- Decorates the top of a light dome with a football pattern; it is the face that people see first, so no mark may show.
- Datum: centre of the dome's sphere, z up; mm.
- The dome's outside has radius 17.6, and the cap continues it.
- Its seat is a sphere of radius 16.5 inside a round step of radius 11.55, flattened by 0.6 in the middle.
- Two Ø2.0 holes go through the 1.1 wall under the seat, 6 either side of the axis on x. There is free room for 5 mm below that wall.
- No load but handling and knocks. Dry, 0 to 45 °C.
- 30,000 a year.

Appearance rules here, so I mould the cap in ABS, in a polished cavity, and keep the gate off the face.

The cap is a spherical shell, 1.1 mm thick, that fills the dome's step. Its edge radius of 11.5 mm leaves 0.05 mm all round. Grooves 0.15 mm deep draw the football panels; they come from the mould, so there is nothing to print or wear off.

Two flat pegs, 1.8 mm wide, 0.6 mm thick and 3.8 mm long, pass through the dome's holes. They allow the pattern only two angles, half a turn apart, and hold the cap in place while its cement sets. The gate sits on the tip of one peg, where its stub ends in the free room under the dome.

The pegs are flat for the sake of a face without marks. Solid round ones, 1.8 mm thick, would be 1.6 times the 1.1 mm wall that they stand on, where about 0.6 times is the limit, and the polished face would sink over them. At 0.6 mm they are 0.55 times the wall. A cross of two such ribs would be 0.85 mm thick in its middle, 0.77 times, and over the limit again. Each peg stands with its width across the line between the two, so that it sets the pattern's angle, and its corners span 1.9 mm in the Ø2.0 hole. The peg with the gate is 0.5 mm thick at its tip, nearly half the wall, which is enough to feed half a gram of ABS.

The model, in build123d:

```python
"""Dome cap. The centre of the dome's sphere lies at z = -12.1 here, not at the origin."""

import math
from build123d import *

DRAFT = 1
BALL_R = 100
SECTORS = 5
SECTOR = 360 / SECTORS
DOME_R, DOME_Z = 17.6, -12.1
CAP_R, CAP_T = 11.5, 1.1
CAP_PEG_W, CAP_PEG_T, CAP_PEG_X, CAP_PEG_L = 1.8, 0.6, 6, 3.8  # flat, so that the face doesn't sink over them; locate the cap while its cement sets; one takes its gate, in the free room of the dome
GROOVE_W, GROOVE_DEPTH = 0.35, 0.15
PANEL_RADII, PANEL_AZ = (4.9, 6.2, 9, 10.2), 25  # the cap's football relief


def polar(radius, azimuth, z=0):
    return Vector(radius * math.cos(math.radians(azimuth)), radius * math.sin(math.radians(azimuth)), z)


def ball_radius(z, radius=BALL_R):
    return math.sqrt(radius**2 - z**2)


def level(z):
    return Plane.XY.offset(z)


CAP_EDGE_Z = DOME_Z + ball_radius(CAP_R, DOME_R)
CAP_SEAT_R = DOME_R - CAP_T
CAP_PEG_Z = DOME_Z + ball_radius(CAP_PEG_X, CAP_SEAT_R)

eye, inner, middle, outer = PANEL_RADII
with BuildSketch(level(DOME_Z)) as relief:
    Circle(CAP_R + 1)
    Circle(eye - GROOVE_W, mode=Mode.SUBTRACT)
    with BuildSketch(mode=Mode.PRIVATE) as panels:
        Polygon(polar(inner, 0), polar(middle, 0), polar(outer, PANEL_AZ), polar(outer, SECTOR - PANEL_AZ), polar(middle, SECTOR), polar(inner, SECTOR), align=None)
        offset(amount=-GROOVE_W / 2, kind=Kind.INTERSECTION)
    with BuildSketch(mode=Mode.PRIVATE) as tips:
        Polygon(polar(middle, 0), polar(outer, -PANEL_AZ), polar(CAP_R + 2, -PANEL_AZ), polar(CAP_R + 2, PANEL_AZ), polar(outer, PANEL_AZ), align=None)
        offset(amount=-GROOVE_W / 2, kind=Kind.INTERSECTION)
    with BuildSketch(mode=Mode.PRIVATE) as edges:
        Polygon(polar(outer, PANEL_AZ), polar(CAP_R + 2, PANEL_AZ), polar(CAP_R + 2, SECTOR - PANEL_AZ), polar(outer, SECTOR - PANEL_AZ), align=None)
        offset(amount=-GROOVE_W / 2, kind=Kind.INTERSECTION)
    with PolarLocations(0, SECTORS, -90):
        for patch in (panels, tips, edges):
            add(patch.sketch, mode=Mode.SUBTRACT)
with BuildPart() as grooves:
    extrude(relief.sketch, amount=DOME_R + 1)
    with Locations((0, 0, DOME_Z)):
        Sphere(DOME_R - GROOVE_DEPTH, rotation=(90, 0, 0), mode=Mode.SUBTRACT)
with BuildPart() as cap:
    with BuildSketch(Plane.XZ):
        with BuildLine():
            seat_z = DOME_Z + ball_radius(CAP_R, CAP_SEAT_R)
            RadiusArc((CAP_R, CAP_EDGE_Z), (0, DOME_Z + DOME_R), -DOME_R)
            Line((0, DOME_Z + DOME_R), (0, DOME_Z + CAP_SEAT_R))
            RadiusArc((0, DOME_Z + CAP_SEAT_R), (CAP_R, seat_z), CAP_SEAT_R)
            Line((CAP_R, seat_z), (CAP_R, CAP_EDGE_Z))
        make_face()
    revolve(axis=Axis.Z)
    add(grooves.part, mode=Mode.SUBTRACT)
    with BuildSketch(level(CAP_PEG_Z + 0.5)):
        with PolarLocations(CAP_PEG_X, 2):
            Rectangle(CAP_PEG_T, CAP_PEG_W)
    extrude(amount=-(CAP_PEG_L + 0.5), taper=DRAFT / 1.5)
    chamfer([e for e in cap.edges().group_by(Axis.Z)[0] if abs(e.center().Y) > CAP_PEG_W / 4], 0.3)  # only the tips' short edges

result = cap.part
```
